Two lens groups near the middle of a microscope objective must be held a fixed distance apart and on one axis.

Positions are measured rearward from the front face, which bears on the cell ahead:

- Next cell: bears at 8.5 mm.
- Barrel: 13.8 mm H6 bore; play 0.010 to 0.032 mm.
- Meniscus lens: 9.6 mm (h6), entering from the front. Its rear face has a flat rim outside 7.8 mm, which belongs at 2.04 mm.
- Cemented doublet: 10.8 mm (h6), entering from the rear. Its front face has a flat rim outside 7.8 mm, which belongs at 4.33 mm.
- Both positions within 0.02 mm; axes of the bores that centre the lenses within a 0.02 mm zone about the axis of the cell's outside.
- The faces with these rims are polished out to 7.8 mm; keep that clear.
- 5 to 40 °C, stray light kept down, 3,000 a year.

Both groups can rest on the two sides of one internal web, so a single piece sets their gap and no spacer is needed. The web is 2.29 mm thick with a 7.8 mm bore, which leaves the polished area free and bears only on the flat rims.

The cell is turned from brass bar and blackened. The outside is 13.79 mm h6 for the play asked. The doublet's seat is cut with the outside; the meniscus's seat needs a second chucking, in a collet on that outside.

Each group is centred by a land only 0.7 mm long, 9.62 and 10.82 mm across, so it drops in without jamming. The 0.02 mm of play is more than the brass shrinks on the glass in the cold. Beyond each land the bore opens by 0.5 mm as a well for cement, applied once the lens is seated dry. Both outer ends are chamfered for loading.

The model, in build123d:

```python
"""Middle cell."""

from math import copysign, sqrt
from build123d import *

PARFOCAL = 45  # shoulder to sample
WORKING_DISTANCE = 12  # nose to sample
SHOULDER_Z = PARFOCAL - WORKING_DISTANCE
EDGE = 0.2  # chamfer that clears a turned corner
FIT = 0.01  # least play of the barrel in the body, and of a cell in the barrel
BARREL_SEAT = -1.5
SHIM_H = 0.8
BARREL_Z = SHOULDER_Z + BARREL_SEAT - SHIM_H
LEDGE = -26.2
CELL_BORE_D = 13.8
FRONT_T = 3
MENISCUS_D = 9.6
MENISCUS_T = 2.2
MENISCUS_HOLLOW_R = -6
FLINT_D = 10.8
FLINT_R = 5.4
FOCUS = 13.2
FRONT_GAP = 1.7
MIDDLE_GAP = 5.4
SLIP = 0.02  # play of a lens on its land
CELL_D = CELL_BORE_D - FIT
LAND_L, WELL = 0.7, 0.5  # the short land that centres a lens
MIDDLE_CLEAR_D = 7.8
FRONT_CELL_H = 3
MIDDLE_CELL_H = 8.5
FRONT_CELL_Z = BARREL_Z + LEDGE
MIDDLE_CELL_Z = FRONT_CELL_Z + FRONT_CELL_H
FRONT_Z = FOCUS - WORKING_DISTANCE
MENISCUS_Z = FRONT_Z + FRONT_T + FRONT_GAP
FLINT_Z = MENISCUS_Z + MENISCUS_T + MIDDLE_GAP


def sag(radius, d):
    """How far a spherical face falls from its vertex to the diameter d."""
    return d * d / 4 / radius / (1 + sqrt(1 - (d / 2 / radius) ** 2))


def lens_seat(clear_d, lens_d, seat, mouth):
    """The bore round a lens, from the cell's mouth inward: cement well, lead-in, centring land and seat."""
    land_d, land = lens_d + SLIP, seat + copysign(LAND_L, mouth - seat)
    return [(land_d + WELL, mouth), (land_d + WELL, land + copysign(WELL, mouth - seat)), (land_d, land), (land_d, seat), (clear_d, seat)]


MENISCUS_SEAT = lens_seat(MIDDLE_CLEAR_D, MENISCUS_D, MENISCUS_Z + MENISCUS_T - sag(MENISCUS_HOLLOW_R, MIDDLE_CLEAR_D) - MIDDLE_CELL_Z, 0)
DOUBLET_SEAT = lens_seat(MIDDLE_CLEAR_D, FLINT_D, FLINT_Z - sag(FLINT_R, MIDDLE_CLEAR_D) - MIDDLE_CELL_Z, MIDDLE_CELL_H)


def half_section(outside, inside):
    """The sketch of a turned piece: both contours as (diameter, height), from the front to the rear."""
    with BuildSketch(Plane.XZ) as section:
        Polygon(*[(d / 2, z) for d, z in outside + inside[::-1]], align=None)
    return section.sketch


def broken(d, front, rear, edge=EDGE):
    """The contour of an outside diameter with a chamfer at each end."""
    return [(d - 2 * edge, front), (d, front + edge), (d, rear - edge), (d - 2 * edge, rear)]


with BuildPart() as cell:
    revolve(half_section(broken(CELL_D, 0, MIDDLE_CELL_H), MENISCUS_SEAT + DOUBLET_SEAT[::-1]))

result = cell.part
```
